A torsion spring balances the fold-down door of a laboratory instrument. This small part ties one of its legs to the door.

Measure in mm with the door shut: x from the door's centre line, y back from its front face, z up from the bench. The leg is 3.8 mm wire. It comes up from below at x -165, y 16 and ends at z 48.5. With the door open it twists the part by 4.1 N m about the x direction, and with the door shut still by 0.3 N m the same way. Any play that this does not take up shows as slack in the door.

The part sits on a flat steel face at y 10 that reaches down to z 36. Behind that face the door has two M4 threads, at x -158 and -148, z 42.5. A hinge leaf begins at x -170, and the near side of the spring's other leg passes at x -141, so both sides are tight. The chamber is wiped with ethanol. Each instrument has one, and we build 300 a year.

Two screws and one wire leg need no more than a drilled block. I saw it from 12 mm square aluminium 6061-T6, 26 mm long, drill it in a jig and anodise it.

A 12 mm section puts the leg's hole in its middle, 6 mm from the seat, where the wire runs. It also grips the leg over 12 mm. At 4.1 N m the pressure at the ends of the hole peaks at about 6 x 4,100 / (3.8 x 12²) = 45 MPa, far below the alloy's yield.

The hole is 3.9 mm, so the leg can tilt by 0.1 / 12 rad, or about half a degree, before it bears. The torque grows by 3.8 N m over the door's 87 degrees, so this tilt takes only 0.02 N m off the 0.3 N m that is left with the door shut. The leg always bears on the same sides, and the door gets no slack from it.

The torque tries to tip the block about its long edge, 6 mm from the screws. They share 4,100 / 6 = 680 N, or 340 N each, which M4 screws hold easily. Their holes are 4.5 mm.

The ends stop 1 mm from the hinge leaf and 2 mm from the spring's other leg.

CAD program (build123d, mm):

```python
"""Spring anchor. Its origin is on the leg's axis at the block's mid-height, at x -165, y 16, z 42.5 of the brief; the axes run the same way."""

from build123d import *

FRONT = (0, -1, 0)
STANDING = (Align.CENTER, Align.CENTER, Align.MIN)
CUT = Mode.SUBTRACT
CLEAR = {3: 3.4, 4: 4.5, 5: 5.5}
ANCHOR_S = 12
ANCHOR_L = 26
ANCHOR_END = 4
ANCHOR_HOLES = (7, 17)
TORSION_HOLE = 3.9


def on(point, way, x=None):
    """The place at point whose z runs along way."""
    return Plane(origin=point, x_dir=x, z_dir=way).location


def pegs(points, way, d, length, mode=Mode.ADD):
    with Locations(*[on(p, way) for p in points]):
        Cylinder(d / 2, length, align=STANDING, mode=mode)


def holes(points, way, d, depth):
    pegs(points, way, d, depth, CUT)


with BuildPart() as anchor:
    with Locations((ANCHOR_L / 2 - ANCHOR_END, 0)):
        Box(ANCHOR_L, ANCHOR_S, ANCHOR_S)
    Hole(TORSION_HOLE / 2)
    holes([(x, ANCHOR_S / 2) for x in ANCHOR_HOLES], FRONT, CLEAR[4], ANCHOR_S)

result = anchor.part
```
